This cover closes the outer face of a robot's drive wheel, where it is the widest point of the machine, brushes door frames and gets wiped with a damp cloth. With the wheel's flat web as datum, a steel hub end of 11.6 mm diameter stands 1.9 mm proud in the middle, and an M4 button screw clamps a washer of 16 × 1.5 mm on it; the wheel's rim is 133.8 mm across inside, rises 8 mm, and meets the web with a 1.5 mm radius. The cap must come off with an ordinary hex key and may stand up to 20 mm above the web; 4,000 are needed a year.

The screw must clamp steel on steel, since plastic under its load would creep and let the wheel work loose. So the cap only lies in the gap that the washer leaves: its floor is 1.7 mm thick with an 11.8 mm hole round the hub's end, and the washer's rim overlaps it by about 2 mm. A floor of 1.9 mm would fill the gap with nothing to spare, so a cap moulded only 0.05 mm too thick would take the screw's load after all. The underside of the floor and cup therefore lies 0.5 mm above the web. The cap stands on its outer foot alone, with its floor 0.3 mm proud of the steel; the washer presses the floor down level with the steel, still 0.2 mm clear of the web, and the dome gives like a spring, so that the cap neither rattles nor holds the washer off the steel. No clips or further screws are needed.

Above the floor a cup of 17 mm diameter takes washer and screw head and lets the driver in. From there a shallow dome about 2 mm thick falls from 13 mm above the web to 7.3 at the edge, so a door frame slides off it. The outer foot, 132 mm across, rests on the web and has a 0.6 mm bevel that clears the wheel's corner radius. It is moulded in ABS between two plain mould halves and gated at the rim.

The part in CadQuery (millimetres):

```python
"""Hub cap. Lies round the hub's end, under the washer's rim. z points outward from the middle of the wheel's width; the web is at z = 10."""

import cadquery as cq

COVE = 1.2
TYRE_W = 38
CAP_D = 132  # hub cap
WEB_Z = 10
CAP_SEAT = WEB_Z + 1.9  # the hub's steel end, on which the screw clamps the washer
HUB_END_D = 11.6
WHEEL_WASHER = (4.3, 16, 1.5)
CAP_BEVEL = 0.6
FLOOR_Z, FLOOR_TOP = WEB_Z + 0.5, CAP_SEAT + 0.3  # as moulded; the washer presses the floor down by 0.3, level with the steel and still clear of the web

r, top, hole, cup = CAP_D / 2, TYRE_W / 2 + 4, HUB_END_D / 2 + 0.1, WHEEL_WASHER[1] / 2 + 0.5
top_inner, rim_inner = (cup + 2.1, top - 2), (r - 2.1, top - 7.4)
outline = (
    cq.Workplane("XZ")
    .moveTo(cup + 0.3, top)
    .lineTo(cup, FLOOR_TOP)
    .lineTo(hole, FLOOR_TOP)
    .lineTo(hole, FLOOR_Z)
    .lineTo(cup + 1.8, FLOOR_Z)
    .lineTo(*top_inner)
    .radiusArc(rim_inner, 380)
    .lineTo(r - 1.9, WEB_Z)
    .lineTo(r - CAP_BEVEL, WEB_Z)
    .lineTo(r, WEB_Z + CAP_BEVEL)
    .lineTo(r - 0.2, top - 5.7)
    .radiusArc((cup + 0.3, top), -382)
    .close()
)
section = cq.Face.makeFromWires(outline.val())
for (x, z), radius in ((top_inner, COVE), (rim_inner, COVE), ((cup, FLOOR_TOP), cup - WHEEL_WASHER[1] / 2)):
    corner = cq.Workplane(obj=section).vertices(cq.selectors.NearestToPointSelector((x, 0, z)))
    section = section.fillet2D(radius, corner.vals())

result = cq.Workplane("XZ").add(section).revolve(360, (0, 0, 0), (0, 1, 0))
```
